- One wall of a low, welded box that supports an upright hydraulic cylinder. It also carries an electrical junction box.
- Datum: middle of the wall's lower edge, on the base plate.
- Above: a pad 300 mm long, its underside at height 77 mm.
- Below: a base plate 440 mm long.
- Two cross walls, 20 mm thick, meet its inner face between 130 and 150 mm either side of the middle.
- The junction box hangs on the outer face by two M5 screws, 113 mm either side of the middle at height 35 mm. It is 246 mm long and covers heights 10 to 100 mm, so it also lies against the pad's side, which is flush with the outer face.
- The four walls share 236 kN, up or down. The two cross walls are 220 mm long.
- Indoors, painted. Eight a year.

A flat plate does this job. I laser-cut it from 20 mm S355, which welds readily to pad and base.

Together the four walls have 2 × 300 × 20 + 2 × 220 × 20 = 20,800 mm² under the pad. The full load gives 236,000 / 20,800 = 11 MPa, so strength leaves ample room. The thickness also lets the M5 screws hold in tapped holes, without nuts inside the closed box.

The wall is 300 mm long at the top, flush with the pad, and 324 mm at the base, which lengthens the lower weld. Only the two sloping ends stay free of seams, so only their edges are broken.

The threads lie inboard of the cross walls and go right through. Their 4.2 mm holes are too narrow for the laser in 20 mm plate, so they are drilled. They are tapped after welding, when heat can no longer close them.

The seam between wall and pad runs behind the junction box. The wall's upper edge is cut square, so it is bevelled by hand from outside before welding: the weld then lies within the plate, and grinding doesn't take it away. The seam is ground flush behind the box before painting, so that the box lies flat.

CAD program (build123d, mm):

```python
"""Foot back, lying on its inner face: y is the height, and the outer face is z = 20."""

from typing import NamedTuple
from build123d import *

CYLINDER_PIN_Z = 297
EDGE_BREAK = 0.4
SEAT_L = 300
SEAT_T = 35
LUG_H = 90
PIN_H = LUG_H + SEAT_T
FLOOR_T, BASE_T = 30, 30
FOOT_WALL_T, FOOT_FLARE = 20, 12
FOOT_WALL_H = CYLINDER_PIN_Z - PIN_H - SEAT_T - BASE_T - FLOOR_T
BOX_SCREWS = [(-113, -20), (113, -20)]
FOOT_BOX_AT = 55
COARSE = {3: 0.5, 4: 0.7, 5: 0.8, 10: 1.5, 12: 1.75, 16: 2, 20: 2.5}
UP = (Align.CENTER, Align.CENTER, Align.MIN)
DOWN = (Align.CENTER, Align.CENTER, Align.MAX)
FACES = {"+X": (1, 0, 0), "-X": (-1, 0, 0), "+Y": (0, 1, 0), "-Y": (0, -1, 0), "+Z": (0, 0, 1), "-Z": (0, 0, -1)}


class Holes(NamedTuple):
    """Like holes in one face. thread: (d, pitch, depth); seat: a counterbore's (d, depth); lead: the mouth's chamfer; blind holes end in the drill's point."""

    name: str
    face: str
    spots: list
    d: float
    depth: float
    thread: tuple = ()
    seat: tuple = ()
    through: bool = False
    lead: float = 0
    reamed: bool = False

    mouth = property(lambda h: (h.seat or h.thread or (h.d,))[0])


def tapped(name, face, spots, size, depth, drilled=None, through=False, seat=()):
    d, pitch = size if isinstance(size, tuple) else (size, COARSE[size])
    core = round(d - pitch - 0.01, 1)
    return Holes(name, face, spots, core, drilled or depth + (0 if through else 3 * pitch), (d, pitch, depth), seat, through)


def at_z(spots, z):
    return [(x, y, z) for x, y in spots]


def drill(*patterns):
    for holes in patterns:
        with Locations(*(Plane(spot, z_dir=FACES[holes.face]) for spot in holes.spots)):
            if holes.lead:
                Cone(holes.mouth / 2, holes.mouth / 2 + holes.lead, holes.lead, align=DOWN, mode=Mode.SUBTRACT)
            if holes.seat:
                Hole(holes.seat[0] / 2, holes.seat[1])
            if holes.thread:
                Hole(holes.thread[0] / 2, holes.thread[2])
            Hole(holes.d / 2, holes.depth)
            if not holes.through:
                with Locations(Pos(0, 0, -holes.depth) * Rot(180, 0, 0)):
                    Cone(holes.d / 2, 0, 0.3 * holes.d, align=UP, mode=Mode.SUBTRACT)


def cut_plate(points, thickness, *patterns, free=()):
    """free: the sides, counted from the first point, that lie in no seam and have both edges broken."""
    with BuildPart() as part:
        with BuildSketch():
            Polygon(*points, align=None)
        extrude(amount=thickness, dir=(0, 0, 1))
        if free:
            middles = [(Vector(*points[k], 0) + Vector(*points[(k + 1) % len(points)], thickness)) / 2 for k in free]
            chamfer([edge for middle in middles for edge in part.faces().sort_by_distance(middle)[0].edges().filter_by(Plane.XY)], EDGE_BREAK)
        drill(*patterns)
    return part.part


def box_threads(spots, thickness):
    return tapped("junction box", "+Z", at_z(spots, thickness), 5, thickness, through=True)


FOOT_WALL = [(-SEAT_L / 2 - FOOT_FLARE, 0), (SEAT_L / 2 + FOOT_FLARE, 0), (SEAT_L / 2, FOOT_WALL_H), (-SEAT_L / 2, FOOT_WALL_H)]
FOOT_BACK_HOLES = box_threads([(x, y + FOOT_BOX_AT) for x, y in BOX_SCREWS], FOOT_WALL_T)

result = cut_plate(FOOT_WALL, FOOT_WALL_T, FOOT_BACK_HOLES, free=[1, 3])
```
